The rear cover of a disinfection robot hangs on the frame at its left and right flanks. Design the piece between them, one pattern for both sides; 200 a year.

Datum: the frame's upright side plate, outer face, at mid height between two M4 clinch nuts. These lie 50 mm above and 50 mm below the datum. Inside the cover is a plastic strip whose front face is 22 mm behind the nuts' line. It has two M4 inserts, 11 mm out from the side plate, 30 mm above and below the datum.

The cover's inner face is 20.2 mm out from the side plate at mid height, and leans in to 18.2 mm at 65 mm up. Keep behind a line 15 mm ahead of the nuts.

The fitter drives the cover's screws from the front. The load is 200 N downward, when somebody slaps the stop button. Peroxide mist reaches it.

Two screw directions at right angles call for an angle: one leg flat on the side plate, the other turned outward across the front of the strip. The cover's screws then go in from the front, as asked, and their heads stay in reach.

It is 2 mm stainless 304, laser cut, folded once and passivated against the mist. The section is the same above and below its middle, so turning it over serves the other side.

The piece is 130 mm high. The outward leg reaches 17 mm, which still clears the leaning cover by 1.2 mm at its top. The load acts along this leg's height, so it is very stiff: 200 x 11 / (2 x 130² / 6) = 0.4 MPa.

The 4.5 mm holes for the cover start 8.75 mm from the side plate, and the bend ends at 4 mm. A narrow die folds it without pulling them oval.

CAD program (FreeCAD, mm):

```python
"""Shell bracket, as it sits on the right side: x points to the rear, y outward, z up. The brief's datum lies at x = 40, y = 0, z = 0."""

import math
import FreeCAD as App
import Part
from FreeCAD import Vector

CLEAR = {3: 3.4, 4: 4.5, 5: 5.5, 6: 6.6, 10: 11}  # ISO 273 clearance holes
SHEET = 2
FRAME_Y = 210  # inner faces of the frame's side plates, from the robot's middle
BULKHEAD_SCREWS, BULKHEAD_SCREW_X = (420, 570, 670), 40
SHELL_STRIP, SHELL_BRACKET, SHELL_Z, SHELL_SCREWS, SHELL_SCREW_Y = (15, 16, 130), (30, 62, 229), 620, (-30, 30), 223


def drill(shape, points, direction, d, depth):
    """Holes from points on a face, along a direction."""
    return shape.cut([Part.makeCylinder(d / 2, depth, p, direction) for p in points])


def folded(front, back, end, t, z):
    """The section of a folded sheet, at height z. The bend has one thickness as its inner radius."""
    x, y = back - 2 * t, 2 * t  # centre of the bend
    c = math.sqrt(0.5)

    def bend(start, r, stop):
        return Part.Arc(start, Vector(x + r * c, y - r * c, z), stop).toShape()

    p = [
        Vector(front, 0, z),
        Vector(x, 0, z),
        Vector(back, y, z),
        Vector(back, end, z),
        Vector(back - t, end, z),
        Vector(back - t, y, z),
        Vector(x, t, z),
        Vector(front, t, z),
    ]
    return Part.Face(Part.Wire([
        Part.makeLine(p[0], p[1]),
        bend(p[1], 2 * t, p[2]),
        Part.makeLine(p[2], p[3]),
        Part.makeLine(p[3], p[4]),
        Part.makeLine(p[4], p[5]),
        bend(p[5], t, p[6]),
        Part.makeLine(p[6], p[7]),
        Part.makeLine(p[7], p[0]),
    ]))


front, back, out = SHELL_BRACKET
section = folded(front, back, out - FRAME_Y - SHEET, SHEET, -SHELL_STRIP[2] / 2)
bracket = section.extrude(Vector(0, 0, SHELL_STRIP[2]))
bracket = drill(bracket, [Vector(BULKHEAD_SCREW_X, 0, z - SHELL_Z) for z in BULKHEAD_SCREWS[1:]], Vector(0, 1, 0), CLEAR[4], SHEET)
bracket = drill(bracket, [Vector(back, SHELL_SCREW_Y - FRAME_Y - SHEET, z) for z in SHELL_SCREWS], Vector(-1, 0, 0), CLEAR[4], SHEET)

result = bracket
Part.show(result)
```
